- Joins a drone's lance to the spray bar across its front end, and leads the water over.
- Datum: where the two axes cross at right angles.
- Lance: 14 mm stainless tube, coming from behind and ending 30 mm from the datum.
- Bar: 12 mm stainless tube, passing right through. A 7 mm inlet faces the lance, and a 4.1 mm hole opposite takes the tip of an M4 screw that sets the bar's angle.
- Pressure: 10 bar, tested at 15.
- The joint is never taken apart.
- It sits 0.8 m ahead of the drone, so every gram counts.
- 50 a year are needed.

A permanent joint far out on a slender lance calls for a light material that bonds: PVC, turned from bar and glued with epoxy.

At 15 bar the lance is pushed out with 1.5 x π/4 x 14.1² = 234 N. Its socket is 56 mm deep, about 2,480 mm² of bond, so the glue sees 0.09 MPa. The length also steadies the lance against bending.

The body is 25 mm across, which leaves 6.4 mm of PVC above and below the 12.1 mm cross hole. Behind, it tapers to 17 mm to save weight. An 8 mm passage joins the lance to the bar's inlet.

The nose is domed and has a 4 mm hole for the screw that lines up the bar. Both tube bores are 0.1 mm over size for glue. Two shallow rings round the body carry no load.

The part in FreeCAD (millimetres):

```python
"""Bar tee. Built along the lance, which comes in from +z; the bar crosses at the origin."""

import FreeCAD as App
import Part
from FreeCAD import Vector

LANCE_D = 14
VALVE_BORE = 8
BAR_D = 12
TEE_D, TEE_NOSE, TEE_BARREL, TEE_TAIL, TEE_TAIL_D, TEE_STOP, TEE_RINGS, GLUE_PLAY = 25, 15, 40, 86, 17, 30, (18, 34), 0.1


def bore(start, way, d, length):
    """A round hole (or boss) for the part being built, from a point along a direction."""
    return Part.makeCylinder(d / 2, length, Vector(*start), Vector(*way))


TEE_DOME, TEE_RING_W, TEE_RING_D = 8, 2, 23.6

part = bore((0, 0, -TEE_NOSE), (0, 0, 1), TEE_D, TEE_NOSE + TEE_BARREL)
part = part.makeFillet(TEE_DOME, [e for e in part.Edges if e.CenterOfMass.z < -TEE_NOSE + 0.01])
tail = Part.makeCone(TEE_D / 2, TEE_TAIL_D / 2, TEE_TAIL - TEE_BARREL, Vector(0, 0, TEE_BARREL))
part = part.fuse(tail).removeSplitter()
for z in TEE_RINGS:
    ring = Part.makeCylinder(TEE_D, TEE_RING_W, Vector(0, 0, z))
    ring = ring.cut(Part.makeCylinder(TEE_RING_D / 2, TEE_RING_W, Vector(0, 0, z)))
    part = part.cut(ring)
part = part.cut(bore((0, 0, TEE_STOP), (0, 0, 1), LANCE_D + GLUE_PLAY, TEE_TAIL))
part = part.cut(bore((0, 0, 0), (0, 0, 1), VALVE_BORE, TEE_STOP))
part = part.cut(bore((-TEE_D, 0, 0), (1, 0, 0), BAR_D + GLUE_PLAY, 2 * TEE_D))
part = part.cut(bore((0, 0, 0), (0, 0, -1), 4, TEE_NOSE))  # its screw, set in the same epoxy, lines up the bar's inlet and ports

result = part
Part.show(result)
```
